In a battery box for three AAA cells side by side, this part joins the plus of one cell to the minus of its neighbour. There is one at each end of the bay, so 40,000 a year.

The cells lie 10.6 mm apart, with their axes 4 mm above the lower edge of the place where the part stands. That place is a flat wall 6.6 mm high, between ribs 19 mm apart, under a ledge 1 mm thick. The ledge has an opening 3 mm wide at the middle, through which the part is to be fixed. It goes in from below. The battery lid then closes 1.3 mm below the lower edge, and a cover lies 2.1 mm above the ledge.

The cell's end is about 3 mm from the wall; cells vary in length by about a millimetre, and each needs at least 1 N of contact force. Before the plus end stand two shoulders, 4.3 mm apart, from 2 mm above the lower edge upward, which reach out to 4.1 mm from the wall. They keep a reversed cell away, and the contact must reach between them. Current is up to 0.9 A.

One strip can be plate, springs and fixing at once, so this is stamped and bent from 0.2 mm stainless spring steel 301, nickel plated for a sound contact. At 40,000 a year, a stamping tool is worth having.

The plate is 18.6 × 6.6 mm and stands between the ribs with 0.2 mm at each side. From its lower edge a leaf folds up in front of each cell, 10.6 mm apart. The folds have an inner radius of 0.8 mm. Under load the leaf's tip stands 2.9 mm off the wall, where the cell's end is. A leaf stamped to that shape, with the fold nearer the cell at 83°, would not press on this cell, and would miss the shortest by about 0.5 mm. So that fold is stamped to 74°, and the program draws the leaf free. The free tip stands 0.8 mm further out, and still doesn't reach a reversed cell at the shoulders.

Each leaf is 6 mm wide at its root, for force, and narrows to 3.8 mm for its last 4 mm. The change comes below the shoulders, so the tip passes between them with 0.25 mm at each side. I estimate 1.3 N on the shortest cell, to be tested.

A tag 2.6 mm wide goes up through the ledge and is bent over it by 50°, which holds the part without a screw.

The part in build123d (millimetres):

```python
"""Bridge contact, drawn as it stands in the box before the cells go in: its leaves are free, and its tag, straight until the part is in, is bent over the ledge.

y runs up from the plate's lower edge, and z from the wall toward the cells.
"""

from math import radians
from build123d import *

BATTERY_SPLIT = 49.9
CELL_PITCH = 10.6
STRIP, CONTACT_W, CONTACT_R, CONTACT_Z = 0.2, 8, 0.5, 43.3
CONTACT_H = BATTERY_SPLIT - CONTACT_Z
BEND_R = 0.8
LEAF_FOLD = 0.3
LEAF_L = 5.4
LEAF_ANGLE = 74  # free; a cell presses the leaf to about 83
LEAF_W, LEAF_TIP_W, LEAF_TIP_L = 6, 3.8, 4
TAG_W, TAG_NECK, TAG_L, TAG_HOLE, TAG_BEND = 2.6, 0.5, 2.5, 1, 50
cells_x = [-CELL_PITCH / 2, CELL_PITCH / 2]
tag_bend = TAG_BEND

width, middle_r = cells_x[-1] - cells_x[0] + CONTACT_W, BEND_R + STRIP / 2
with BuildPart(mode=Mode.PRIVATE) as leaf:
    with BuildSketch(Plane.YZ):
        with BuildLine():
            down = JernArc((0, STRIP / 2), (-1, 0), middle_r, -90)
            fold = PolarLine(down @ 1, LEAF_FOLD, 90)
            up = JernArc(fold @ 1, (0, 1), middle_r, -LEAF_ANGLE)
            root = PolarLine(up @ 1, LEAF_L - LEAF_TIP_L, 90 - LEAF_ANGLE)
        trace(line_width=STRIP)
    extrude(amount=LEAF_W / 2, both=True)
    with BuildSketch(Plane.YZ):  # its tip is narrow, to pass between the shoulders
        with BuildLine():
            PolarLine(root @ 1, LEAF_TIP_L, 90 - LEAF_ANGLE)
        trace(line_width=STRIP)
    extrude(amount=LEAF_TIP_W / 2, both=True)
with BuildPart() as plate:
    with BuildSketch():
        RectangleRounded(width, CONTACT_H, CONTACT_R, align=(Align.CENTER, Align.MIN))
    extrude(amount=STRIP)
    with Locations(*[(x, 0) for x in cells_x]):
        add(leaf.part)
    with BuildSketch(Plane.YZ):
        with BuildLine():
            neck = PolarLine((CONTACT_H, STRIP / 2), TAG_NECK, 0)
            bend = JernArc(neck @ 1, (1, 0), middle_r, tag_bend) if tag_bend else PolarLine(neck @ 1, radians(TAG_BEND) * middle_r, 0)
            tag = PolarLine(bend @ 1, TAG_L, tag_bend)
        trace(line_width=STRIP)
    extrude(amount=TAG_W / 2, both=True)
    with Locations(Pos(0, *list(tag @ 0.5)[:2]) * Rot(tag_bend, 0, 0)):
        Cylinder(TAG_HOLE / 2, 2 * STRIP, mode=Mode.SUBTRACT)

result = plate.part
```
